- Needed: 100,000 a year of the right-hand side of a panning yoke. It closes over the pan servo and gives the camera head its free pivot.
- Measure from the pan axis at the yoke's underside: x right, y rear, z up. The left half's face lies at x −0.1 and this one's at x 0.1, so that the screws clamp the pan servo between them.
- Pan servo: case to x 6.1, y −6 to 17; tabs y −10.5 to 21.5, z 1.5 to 4, carrying the yoke.
- Left half: pegs 1.3 (y) x 2.4 (z) reach x 2.1 at y −7.2 and 18.2, z 6.3. It takes the threads of two 1.7 x 12 screws at y −9.5 and 20.5, z 5.7, driven from the right; they must reach 4 mm into it.
- Head's ear: bore 4.75, x 17.45 to 19.45, centred at y −17, z 24.5. It turns 150°.
- Tilt servo's end: x 13.2; its screw heads reach x 13.6.
- Tilt servo's flat lead, 3.6 x 1.2: to be held at x 9, y −7.9, z 9.9. Below z 16 the head's foot comes back to y −9.4.
- Loads at the pivot: 7.5 N across it, 11 N along it. Dry, some vibration.

The pivot is moulded on, which saves a separate pin. At 4.5 mm across it has 0.25 mm play in the ear. The 7.5 N acts 1.45 mm from its root and gives 1.2 MPa. A boss 7 mm across and 0.5 mm high round the root takes the side thrust, so the ear does not rub on the arm.

PA6 suits a slow, dry pivot. The half is drawn along the pin, and sockets, screw holes and servo seat all open along that line.

The sockets leave the pegs 0.04 mm a side, because any slack there grows at the pivot. The screw heads sit in counterbores at x 7.7, which puts 4.2 mm of screw into the other half.

A fin on the deck holds the lead in a slot that narrows to 1.05 mm. It squeezes the 1.2 mm wires by about 0.1 mm, and its front face stays 0.7 mm behind the head's foot.

The arm is 2 mm thick, and the narrow leg before its window needs a side-load test.

The model, in FreeCAD:

```python
"""Yoke pin half."""

import math

import FreeCAD as App
import Part
from FreeCAD import Vector

DRAFT = 1
FINE_DRAFT = 0.6  # bores, ribs and seats
SHUT_DRAFT = 3  # where the mould shuts steel on steel
EDGE_R, ROOT_R = 0.4, 0.5
LEAD_IN = 0.3
SERVO_L, SERVO_W, SERVO_H = 23, 12.2, 29
SERVO_MID = 5.5  # from the shaft to the middle of the case
SERVO_CORNER_R = 1
TAB_Z = 17.2
TAB_T = 2.5
TAB_L = 32
HORN_SEAT = 2.2
BASE_T = 3
YOKE_Z = 13
SEAM_X = 0.1  # each half stops short of the middle, so that the screws clamp the servo
YOKE_L, CRADLE_X, CRADLE_R = 35.5, 9.5, 2.2
DECK_Z, FRONT_BEVEL, BACK_BEVEL = 8.7, (5.5, 1.4), (2.6, 1.1)  # at the seam; the bevels as (length, drop)
WING_X, WING_Z, CREASE_Z, INNER_CREASE_Z, TAIL_Z = 13, 6.5, 10, 11, 8.4
ARM_X, ARM_T, ARM_END_R, ARM_NECK_R = 16.5, 2, 5, 1.8
TILT_Y, TILT_Z = -17, 24.5  # with the pan shaft at the pivot's end of the cradle; the servo turned round gives -28
SHOULDER_Y, SHOULDER_Z, SHOULDER_R = -2.5, 28, 3
WINDOW_Y, WINDOW_Z, WINDOW_TOP_L, WINDOW_L, WINDOW_R = -7, (11.2, 20.8), 5, 18, (1, 1.6)
GUSSET_PITCH, GUSSET_T, GUSSET_Z = 14.5, 1.4, 4.4
CRADLE_WALL, CRADLE_FLANGE, SERVO_PLAY = 1.8, 1.5, 0.2
YOKE_SCREW_PITCH, YOKE_SCREW_Z = 30, 5.7
YOKE_CLEAR_D, YOKE_CBORE_D = 1.9, 3.4
PEG_PITCH, PEG_Z, PEG_W, PEG_H, PEG_L = 25.4, 6.3, 1.3, 2.4, 2.2
PEG_PLAY = 0.04  # a side; it leaves the pin within 0.11 of the tilt servo's axis, and the ear has 0.125
PIN_D = 4.5
THRUST_D = 7
THRUST_T = 0.5
KEEPER_AT, KEEPER_W, KEEPER_T = (9, -7.9, 9.9), 1.6, 1.1  # where the tilt lead lies in its keeper
KEEPER_SLOT = (4, 1.05)  # it squeezes the lead by 0.1
EAR_T = 2
EAR_PLAY = 0.45
YOKE_FRONT, YOKE_BACK = SERVO_MID - YOKE_L / 2, SERVO_MID + YOKE_L / 2
ARM_IN = ARM_X - ARM_T
YOKE_SCREW_X = CRADLE_X - CRADLE_WALL
PAN_SERVO_Z = BASE_T + HORN_SEAT + SERVO_H - YOKE_Z
TAB_SLOT_Z = PAN_SERVO_Z - TAB_Z - (TAB_T + SERVO_PLAY) / 2
YOKE_SCREWS = [(SERVO_MID + s * YOKE_SCREW_PITCH / 2, YOKE_SCREW_Z) for s in (-1, 1)]
PEGS = [(SERVO_MID + s * PEG_PITCH / 2, PEG_Z) for s in (-1, 1)]
X_DIR = Vector(1, 0, 0)


def lean_of(depth, angle=DRAFT):
    """How far a drafted wall leans over that depth."""
    return depth * math.tan(math.radians(angle))


def tangent_from(point, radius):
    """Where a line from the point touches a circle round the origin, anticlockwise of the point."""
    p = Vector(point[0], point[1], 0)
    length = p.Length
    along, across = radius**2 / length, radius * (1 - (radius / length) ** 2) ** 0.5
    p.normalize()
    return p.x * along - p.y * across, p.y * along + p.x * across


def rectangle(y, z, width, height):
    """The corners of a rectangle round (y, z), anticlockwise."""
    w, h = width / 2, height / 2
    return [(y - w, z - h), (y + w, z - h), (y + w, z + h), (y - w, z + h)]


def outline(x, points, radii=None, inset=0, hub=None):
    """A closed wire at that x through anticlockwise (y, z) points, drawn in by the inset, with rounded corners.

    With a hub, an arc round it closes the wire, tangent to the first and last lines.
    """
    radii = radii or [0] * len(points)
    points = [Vector(x, y, z) for y, z in points]
    ahead = [(b - a).normalize() for a, b in zip(points, points[1:] + points[:1])]
    behind = ahead[-1:] + ahead[:-1]
    if hub is not None:
        behind[0], ahead[-1] = ahead[0], behind[-1]
    corners = []
    for point, a, b, radius in zip(points, behind, ahead, radii):
        inward = X_DIR.cross(a) + X_DIR.cross(b)
        corner = point + inward * (inset / (1 + a.dot(b)))
        if radius:
            half_turn = a.getAngle(b) / 2
            hand = 1 if X_DIR.cross(a).dot(b) > 0 else -1  # -1 in a hollow corner
            r = radius - hand * inset
            reach = r * math.tan(half_turn)
            inward.normalize()
            middle = corner + inward * (hand * r * (1 / math.cos(half_turn) - 1))
            corners.append((corner - a * reach, middle, corner + b * reach))
        else:
            corners.append((corner, None, corner))
    edges = []
    for (start, middle, end), following in zip(corners, corners[1:] + corners[:1]):
        if middle is not None:
            edges.append(Part.Arc(start, middle, end).toShape())
        edges.append(Part.LineSegment(end, following[0]).toShape())
    if hub is not None:
        first, last, centre = corners[0][0], corners[-1][2], Vector(x, hub[0], hub[1])
        chord = (first - last).normalize()
        far_point = centre + chord.cross(X_DIR) * (first - centre).Length
        edges[-1] = Part.Arc(last, far_point, first).toShape()
    return Part.Wire(edges)


def drafted(x, depth, angle, points, radii=None, hub=None):
    """A solid from the outline at x, along X by the depth, narrowing by the draft."""
    inset = lean_of(abs(depth), angle)
    return Part.makeLoft([outline(x, points, radii, 0, hub), outline(x + depth, points, radii, inset, hub)], True, True)


def prism_along_y(points, reach):
    """A prism of (x, z) points, that far each way along Y."""
    corners = [Vector(x, -reach, z) for x, z in points]
    return Part.Face(Part.makePolygon(corners + corners[:1])).extrude(Vector(0, 2 * reach, 0))


def edges_at(shape, x):
    """The edges that lie in the plane across X at x."""
    return [e for e in shape.Edges if e.BoundBox.XMin > x - 0.02 and e.BoundBox.XMax < x + 0.02]


def between_arms():
    """The room inside a yoke half: over its deck, which is bevelled at both ends, and within its wing and arm."""
    far, front, back = 2 * YOKE_L, DECK_Z - FRONT_BEVEL[1], DECK_Z - BACK_BEVEL[1]
    over_deck = Part.Face(outline(SEAM_X, [
        (-far, front), (YOKE_FRONT, front), (YOKE_FRONT + FRONT_BEVEL[0], DECK_Z), (YOKE_BACK - BACK_BEVEL[0], DECK_Z), (YOKE_BACK, back),
        (far, back), (far, far), (-far, far)]))
    room = over_deck.extrude(Vector(1, 0, lean_of(1, SHUT_DRAFT)) * ARM_X)
    return room.common(prism_along_y([(0, INNER_CREASE_Z - ARM_IN), (ARM_IN, INNER_CREASE_Z), (ARM_IN, far), (0, far)], far))


def seam_pocket(y, z, width, height, depth):
    """A drafted pocket in the seam face, of that size at its floor, with a lead-in round its mouth."""
    flare = 2 * lean_of(depth, FINE_DRAFT)
    pocket, lead_in = [drafted(SEAM_X, deep, taper, rectangle(y, z, width + grow, height + grow))
                       for grow, deep, taper in ((flare, depth, FINE_DRAFT), (flare + 2 * LEAD_IN, 2 * LEAD_IN, 45))]
    return pocket.fuse(lead_in)


def yoke_half():
    """What both halves share, on the +x side of the seam."""
    neck_z = TILT_Z - ARM_END_R
    touch_y, touch_z = tangent_from((SHOULDER_Y - TILT_Y, SHOULDER_Z - TILT_Z), ARM_END_R)
    seat = SERVO_W / 2
    # Seat for a 23 x 12.2 micro servo, and slots that trap its tabs; the yoke rests on the tabs
    pockets = [seam_pocket(SERVO_MID, DECK_Z / 2, SERVO_L + SERVO_PLAY, 2 * DECK_Z, seat - SEAM_X),
               seam_pocket(SERVO_MID, TAB_SLOT_Z, TAB_L + SERVO_PLAY, TAB_T + SERVO_PLAY, seat - SEAM_X)]
    # Section: cradle, wing and arm. The mould shuts along the deck and the underside, so both rise from the seam
    half = prism_along_y([
        (SEAM_X, 0), (CRADLE_X, lean_of(CRADLE_X - SEAM_X, SHUT_DRAFT)), (CRADLE_X, WING_Z - lean_of(WING_X - CRADLE_X)), (WING_X, WING_Z),
        (ARM_X, CREASE_Z), (ARM_X, 2 * TILT_Z), (SEAM_X, 2 * TILT_Z)], YOKE_L)
    half = half.makeFillet(ROOT_R, [e for e in edges_at(half, CRADLE_X) if e.CenterOfMass.z > WING_Z - ROOT_R])
    half = half.cut(between_arms())
    # Outline from the side
    side = drafted(0, ARM_X + 1, FINE_DRAFT,
                   [(TILT_Y, neck_z), (YOKE_FRONT, neck_z), (YOKE_FRONT, -1), (YOKE_BACK, -1), (YOKE_BACK, TAIL_Z), (SHOULDER_Y, SHOULDER_Z),
                    (TILT_Y + touch_y, TILT_Z + touch_z)],
                   [0, ARM_NECK_R, 0, 0, 0, SHOULDER_R, 0], hub=(TILT_Y, TILT_Z))
    half = half.common(side)
    half = half.makeFillet(CRADLE_R, [e for e in half.Edges if e.CenterOfMass.z < EDGE_R and e.Length < CRADLE_X])
    # Window in the arm
    window = drafted(ARM_X, -ARM_T, DRAFT,
                     [(WINDOW_Y, WINDOW_Z[0]), (WINDOW_Y + WINDOW_L, WINDOW_Z[0]), (WINDOW_Y + WINDOW_TOP_L, WINDOW_Z[1]), (WINDOW_Y, WINDOW_Z[1])],
                     [WINDOW_R[0], WINDOW_R[1], WINDOW_R[0], WINDOW_R[0]])
    half = half.cut(window)
    half = half.makeFillet(LEAD_IN, [e for e in edges_at(half, ARM_X) if e.CenterOfMass.z > CREASE_Z + EDGE_R])
    half = half.makeFillet(LEAD_IN, [e for e in edges_at(half, CRADLE_X) if e.CenterOfMass.z < WING_Z - 2 * ROOT_R])
    # Gussets under the wing
    for y in (SERVO_MID - GUSSET_PITCH / 2, SERVO_MID + GUSSET_PITCH / 2):
        ends = [outline(x, rectangle(y, (low + WING_Z + 1) / 2, thick, WING_Z + 1 - low))
                for x, low, thick in ((CRADLE_X, GUSSET_Z, GUSSET_T), (WING_X, WING_Z, GUSSET_T - 2 * lean_of(WING_X - CRADLE_X)))]
        half = half.fuse(Part.makeLoft(ends, True, True))
    for pocket in pockets:
        half = half.cut(pocket)
    core = drafted(seat, YOKE_SCREW_X - seat, DRAFT,
                   rectangle(SERVO_MID, DECK_Z / 2 + lean_of(seat, SHUT_DRAFT), SERVO_L - 2 * SERVO_CORNER_R, DECK_Z - 2 * CRADLE_FLANGE),
                   [2 * EDGE_R] * 4)  # cored to an even wall
    core = core.makeFillet(ROOT_R, edges_at(core, YOKE_SCREW_X))
    return half.cut(core)


def lead_keeper():
    """A slotted fin on the deck. It grips the tilt lead, flat under the head's sweep and away from the arm"""
    x, y, z = KEEPER_AT
    length, jaw = KEEPER_SLOT[0], KEEPER_SLOT[1] / 2
    root, mouth = x + length / 2, x - length / 2
    tip = mouth - 2 * LEAD_IN
    slot = [(tip, jaw + LEAD_IN), (mouth, jaw + lean_of(length, FINE_DRAFT)), (root, jaw)]
    top = z + jaw + KEEPER_T + lean_of(ARM_IN - tip)
    keeper = drafted(ARM_IN, tip - ARM_IN, DRAFT, rectangle(y, (WING_Z + top) / 2, KEEPER_W, top - WING_Z))
    side = prism_along_y([(tip, DECK_Z - 1), (root, DECK_Z - 1), (ARM_IN, DECK_Z), (ARM_IN, TILT_Z), (tip, TILT_Z)]
                         + [(u, z + h) for u, h in slot] + [(u, z - h) for u, h in reversed(slot)], YOKE_L)
    side = side.makeFillet(LEAD_IN, [e for e in edges_at(side, root)
                                     if e.Length > YOKE_L and abs(abs(e.CenterOfMass.z - z) - jaw) < 0.01])
    return keeper.common(side)


half, keeper = yoke_half(), lead_keeper()
# Sockets for the other half's pegs, open toward the servo
sockets = [seam_pocket(y - side * PEG_W / 2, z, 2 * (PEG_W + PEG_PLAY), PEG_H + 2 * PEG_PLAY, PEG_L + LEAD_IN) for (y, z), side in zip(PEGS, (-1, 1))]
part = half.fuse(keeper)
for socket in sockets:
    part = part.cut(socket)
# Thrust boss and pivot pin
boss = Part.makeCone(THRUST_D / 2, THRUST_D / 2 - lean_of(THRUST_T, 5 * DRAFT), THRUST_T, Vector(ARM_X, TILT_Y, TILT_Z), X_DIR)
pin = Part.makeCylinder(PIN_D / 2, EAR_PLAY + EAR_T, Vector(ARM_X + THRUST_T, TILT_Y, TILT_Z), X_DIR)
pin = pin.makeChamfer(LEAD_IN, edges_at(pin, ARM_X + THRUST_T + EAR_PLAY + EAR_T))
part = part.fuse(boss).fuse(pin)
# Counterbored holes for the two yoke screws
for y, z in YOKE_SCREWS:
    part = part.cut(Part.makeCylinder(YOKE_CLEAR_D / 2, YOKE_SCREW_X, Vector(0, y, z), X_DIR))
    part = part.cut(Part.makeCone(YOKE_CBORE_D / 2, YOKE_CBORE_D / 2 + lean_of(ARM_X - YOKE_SCREW_X, FINE_DRAFT), ARM_X - YOKE_SCREW_X,
                                  Vector(YOKE_SCREW_X, y, z), X_DIR))

result = part.removeSplitter()
Part.show(result)
```
